A child steers a toy with this arrow-shaped key on a domed remote, 200,000 a year. It presses a switch whose plunger stands 2.5 mm above the circuit board and gives 0.25 mm at 1.6 N. Measured from the plunger's axis, the guide through the remote's face is an arrow that points to +x, from -4.0 to +6.1 mm, with a shaft 5.6 mm wide and a head 7.3 mm wide that begins at +0.6 mm; the guide's lower edge is 4.4 mm above the board and the face's skin about 11 mm, and the key should stand 1 mm proud, must not fall out, and must not hold the switch down.

The key follows its guide with 0.2 mm of play all round, so it slides without wedging when it is pressed off centre. Its top copies the dome 1 mm higher, for a thumb to find.

Two ears, 1 mm thick, stick out 1 mm from the shaft's sides below the guide and keep the key in. They hang 0.3 mm under the guide's edge, so the key rests on the plunger and never pushes it. A small web, 1.1 x 2.4 mm, reaches down 0.6 mm to the plunger and meets it on its axis.

A solid key this deep would sink in on top as it cools. Two pockets hollow it from below to 1.2 mm under the face, and leave a wall between them right above the web, so the thumb's force goes straight down. Their inner edges are rounded by 0.4 mm. It is moulded in red ABS, gated at an ear that nobody sees.

The front pocket narrows with the arrow's head, and keeps 1.2 mm of wall on both sides. A plain rectangular pocket like the rear one would leave the tip solid over 3.2 mm and up to 2.5 mm thick, twice the walls, and it would sink in on top. The pointed pocket runs 1.1 mm further, so the tip is 1.7 mm thick at most.

The part in build123d (millimetres):

```python
"""Right key, drawn in its place in the remote: the plunger's axis stands at x = 7.8, y = 6.3, and the board's upper face lies at z = 2.6."""

import functools
import math
from build123d import *

WALL = 1.2
DRAFT = 0.75
CORNER_R = 0.4  # inside the key's pockets
BOARD_T = 1
EGG_R = 21.1
EGG_BLUNT = 24.5
EGG_TIP = 32.5
EGG_FACE = 15
EGG_BACK = 17
EGG_TAPER = 0.13  # how much slimmer it is toward the tip
EGG_FLAT = -13  # the back is flat
REMOTE_BOARD_Z = 1.6
KEY_Y, KEY_SIZE, ARROW_Y = 17.3, (6.8, 9.2), 6.3
ARROW = [(4, 2.6), (8.6, 2.6), (8.6, 3.8), (14, 0)]  # its upper half
ARROW_POCKET = [(8.4, 1.5), (9.8, 1.5), (12, 0)]  # the upper half of its front pocket, a wall inside the head's sides
ARROW_X = 7.8  # where it presses its switch
KEY_PROUD = 1
KEY_SEAT = 7
KEY_FOOT = KEY_SEAT - 1.3  # the ears hang 0.3 under the guides, so that no key is held down
TACT_H = 2.5
UP = (Align.CENTER, Align.CENTER, Align.MIN)
SLOPE = math.tan(math.radians(DRAFT))
REMOTE_BOARD_TOP = REMOTE_BOARD_Z + BOARD_T


def rib(at, size, length, way=(0, 0, 1), x_dir=(1, 0, 0), draft=DRAFT):
    """A block whose rectangular end at `at` has this size, and which widens along `way` for draft."""
    plane, more = Plane(at, x_dir, way), 2 * length * math.tan(math.radians(draft))
    return Solid.make_loft([Wire.make_rect(*size, plane), Wire.make_rect(size[0] + more, size[1] + more, plane.offset(length))], ruled=True)


def egg_plan(by, z, share=1.0):
    """The egg's outline, less `by` all round."""
    points = []
    for k in range(12):
        along, across = -math.cos(math.pi * k / 6), math.sin(math.pi * k / 6)
        reach = (EGG_TIP + EGG_BLUNT) / 2 - by
        points.append(Vector((EGG_R - by) * across * (1 - EGG_TAPER * along) * share, (reach * along + (EGG_TIP - EGG_BLUNT) / 2) * share, z))
    return Face(Wire([Edge.make_spline(points, periodic=True, parameters=list(range(13)))]))


@functools.cache
def egg_half(side, by=0.0):
    """The face (1) or the back (-1): the outline shrinks as on a flattened egg; `by` takes a wall off it."""
    depth = (EGG_FACE if side > 0 else EGG_BACK) - by
    last = math.radians(87) if side > 0 else math.asin((-EGG_FLAT - by) / depth)
    turns = [last * k / 6 for k in range(7)]
    return Solid.make_loft([egg_plan(by, side * depth * math.sin(turn), math.cos(turn) * (1 - 0.01 * math.sin(turn))).outer_wire() for turn in turns])


def key_outline(which, grow, z):
    """The left (-1), forward (0) or right (1) key from above."""
    with BuildSketch(Plane.XY.offset(z)) as outline:
        if which:
            corners = [(which * x, ARROW_Y + y) for x, y in ARROW + [(x, -y) for x, y in ARROW[-2::-1]]]
            Polygon(*corners[::-which], align=None)
            if grow:
                offset(amount=grow, kind=Kind.INTERSECTION)
            across = sorted(outline.vertices(), key=lambda v: (round(abs(v.X), 2), abs(v.Y - ARROW_Y)))
            fillet(across[:2], 1.4 + grow)
            fillet(across[4:], 0.35 + grow)
        else:
            with Locations((0, KEY_Y)):
                RectangleRounded(KEY_SIZE[0] + 2 * grow, KEY_SIZE[1] + 2 * grow, 2 + grow)
    return outline.sketch.face()


def key_place(which):
    return (which * ARROW_X, ARROW_Y if which else KEY_Y)


def key_prism(which, grow, z, height):
    """A key's outline drawn up or down from z, with draft."""
    return Solid.make_loft([key_outline(which, grow, z).outer_wire(), key_outline(which, grow - abs(height) * SLOPE, z + height).outer_wire()], ruled=True)


which = 1

x, y = key_place(which)
foot, press = KEY_FOOT, REMOTE_BOARD_TOP + TACT_H
size = (3.4, 2 * ARROW[0][1] - 2) if which else (KEY_SIZE[0] - 2.2, KEY_SIZE[1] - 2.2)
with BuildPart() as key:
    add(key_prism(which, 0, foot, 12))
    add(egg_half(1, -KEY_PROUD), mode=Mode.INTERSECT)
    with Locations((x - which * 1.3, y, foot)):
        Box(*((2.4, 2 * ARROW[0][1] + 2) if which else (KEY_SIZE[0] + 2, 3)), 1, align=UP)
    with BuildPart(mode=Mode.SUBTRACT) as pockets:
        for way in (1, -1):
            if way == which:  # the front pocket runs on toward the arrow's tip, which would sink in if it were solid
                corners = [(which * x, ARROW_Y + y) for x, y in ARROW_POCKET + [(x, -y) for x, y in ARROW_POCKET[-2::-1]]]
                with BuildSketch(Plane.XY.offset(foot - 1)):
                    Polygon(*corners[::-which], align=None)
                extrude(amount=11, taper=DRAFT)
                continue
            centre = (x + way * 1.65, y) if which else (x, y + way * 2.05)
            add(rib((*centre, foot + 10), (1.9, size[1] - 0.5) if which else (size[0] - 0.3, 2.7), 11, (0, 0, -1)))
        add(egg_half(1, WALL - KEY_PROUD), mode=Mode.INTERSECT)
        fillet(pockets.edges().filter_by(lambda edge: edge.center().Z > foot), CORNER_R)
    with Locations((x, y, press)):
        Box(*((1.1, 2.4) if which else (2.4, 1.1)), foot - press, align=UP)

result = key.part
```
